Each spraying drone carries two satellite receivers on short masts, away from the power leads. I need the piece that holds a receiver on top of its mast.

The mast is an upright aluminium tube, 14 mm outside and 12 mm inside, cut square. The receiver is a flat puck, 48 mm across and 8 mm high, weighing 28 g. Its 2.5 mm lead leaves from the middle of the underside and must go down inside the tube. The puck needs an open view of the sky and no metal round it. It must lie level and stay put through vibration and hard landings, in spray and sun. Two a machine makes 6,000 a year.

Metal round the puck is ruled out, and 6,000 a year justify a mould, so this is a glass-filled nylon moulding.

It is a shallow dish on a spigot. The spigot is 11.9 mm at the top, tapers slightly and goes 10 mm into the tube, long enough to glue; a 15 mm shoulder rests on the tube's end and sets the dish level.

The puck sits on a ledge 8 mm above the shoulder, within a rim that rises 6 mm from the ledge. The rim can't hold the puck down, so a ring of 1 mm acrylic foam tape, sticky on both sides, 44 mm inside and 48 mm outside, fixes it to the ledge. Even a shock of 100 g pulls with only 27 N on the tape's 289 mm², about 0.1 N/mm²; such tape bears some 0.5 N/mm² for a moment. On the tape the puck's top stands 3 mm above the rim, so nothing shades it. The rim leans outward from 48.6 to 52 mm inside, which lets the puck drop in and the core draw out.

Under the puck the floor falls towards a hole of about 7 mm through the spigot. The lead bends into it without being pinched. The walls are mostly 2 to 2.5 mm, and thicker only under the ledge and at the spigot's root, so that the dish cools fairly evenly. The mould parts at the rim, 56 mm across.

CAD program (build123d, mm):

```python
"""Mast head."""

from build123d import *

MAST_D = 14
MAST_WALL = 1
MAST_HEAD_D = 56
MAST_HEAD_H = 14


def outline(points, radius=0):
    """A sketch through the points, its corners rounded."""
    anticlockwise = sum(p[0] * q[1] - p[1] * q[0] for p, q in zip(points, points[1:] + points[:1])) > 0
    with BuildSketch(mode=Mode.PRIVATE) as sketch:
        Polygon(*points[::1 if anticlockwise else -1], align=None)
        if radius:
            fillet(sketch.vertices(), radius)
    return sketch.face()


def spun(profile, on=Plane.XY):
    """A profile of (radius, height) revolved about the plane's normal."""
    return revolve(outline(profile).moved(Plane.XZ.location), Axis.Z, mode=Mode.PRIVATE).solid().moved(on.location)


PUCK_D, PUCK_SEAT = 48, 8
MAST_HEAD_ROOM = [(3.4, -10), (3.7, 2), (7, 2.2), (21, 6), (22, PUCK_SEAT), (PUCK_D / 2 + 0.3, PUCK_SEAT), (MAST_HEAD_D / 2 - 2, MAST_HEAD_H)]

spigot = MAST_D / 2 - MAST_WALL - 0.05
with BuildPart() as part:
    add(spun([*MAST_HEAD_ROOM, (MAST_HEAD_D / 2, MAST_HEAD_H), (26, 6.5), (22, 4), (MAST_D / 2 + 0.5, 0), (spigot, 0), (spigot - 0.1, -10)]))

result = part.part
```
